- A fairing on the inlet side of a flooded thruster's hub. It smooths the flow and covers the shaft's end.
- Datum: the hub's face, 24 mm across; distances run forward, against the flow.
- Inside it turn a collar, 8 mm across from 1.9 to 5.9, whose set screw sweeps radius 4.37 with its rim, and a shaft that ends at 7.
- A bearing tube's 9 mm spigot stands 1 mm out of the hub. Its flange, 11.5 mm across and flush with the hub's face, must be kept from coming forward.
- The hub has two pilot holes, 1.7 mm and 6 mm deep, at radius 8.2, ±90 degrees.
- A 4 mm motor cable leaves forward at radius 8, angle 0. A plug 13 mm across is moulded onto its end.
- The front bush needs a supply of water.
- In some places a wall stands 12 mm ahead.
- Sea water. Yearly need: 100.

The fairing carries almost no load, so shape decides. It is sintered in nylon, which gives the curved outside, the blind room and the cable slot in one piece.

The outside is a quarter circle of 10 mm radius, from the hub's 24 mm down to a 4 mm tip. The tip stands 10 mm ahead, so 2 mm remains to the wall. It is open, and lets water through to the front bush.

The room inside is 9.6 mm across and 7.5 mm deep. That clears the set screw by 0.43 mm and the shaft's end by 0.5 mm, and still overlaps the 11.5 mm flange by almost 1 mm all round, which traps it.

Two thread-forming screws, 2.2 x 6.5, sit in 4.8 mm pockets on 2 mm of nylon and take 4.5 mm of the hub's holes. The cable lies in a 4.6 mm slot, open at the side.

The model, in build123d:

```python
"""Nose cone. z runs aft, with the flow: the tip lies at z = 2 and the hub's face at z = 12."""

from build123d import *

PLAY = 0.3
CLEAR = {2: 2.4, 2.2: 2.5, 2.5: 2.9, 2.9: 3.3, 3: 3.4, 4: 4.5, 5: 5.5, 10: 10.2}  # clearance holes by thread
HUB_D = 24
CONE_Z = 2
HUB_Z = 12
SPIGOT_D = 9
LEAD_R, LEAD_HOLE, CONE_SCREW_R, CONE_SEAT = 8, 4.6, 8.2, 10
SHAFT_Z = 5
UP = (Align.CENTER, Align.CENTER, Align.MIN)
CUT = Mode.SUBTRACT
Z = Vector(0, 0, 1)


def facing(at, way, side=None):
    """A place whose z points along way, and whose x along side."""
    return Plane(origin=at, x_dir=side, z_dir=way).location


def rod(d, start, way, length, mode=Mode.ADD):
    """A round boss or hole."""
    with Locations(facing(start, way)):
        Cylinder(d / 2, length, rotation=(0, 0, 35), align=UP, mode=mode)


def lead_slot(top):
    """Open to the side, so that the cable is laid in with its plug on."""
    with BuildSketch() as slot:
        SlotCenterPoint((HUB_D / 2, 0), (LEAD_R, 0), LEAD_HOLE)
    extrude(slot.sketch, top, mode=CUT)


with BuildPart() as cone:
    with BuildSketch(Plane.XZ):
        with BuildLine():
            RadiusArc((2, CONE_Z), (HUB_D / 2, HUB_Z), CONE_Z - HUB_Z)
            Polyline((HUB_D / 2, HUB_Z), (SPIGOT_D / 2 + PLAY, HUB_Z), (SPIGOT_D / 2 + PLAY, SHAFT_Z - 0.5), (2, SHAFT_Z - 0.5), (2, CONE_Z))
        make_face()
    revolve(axis=Axis.Z)
    lead_slot(HUB_Z)
    with PolarLocations(CONE_SCREW_R, 2, 90):
        rod(CLEAR[2.2], (0, 0, 0), Z, HUB_Z, CUT)
        rod(4.8, (0, 0, 0), Z, CONE_SEAT, CUT)

result = cone.part
```
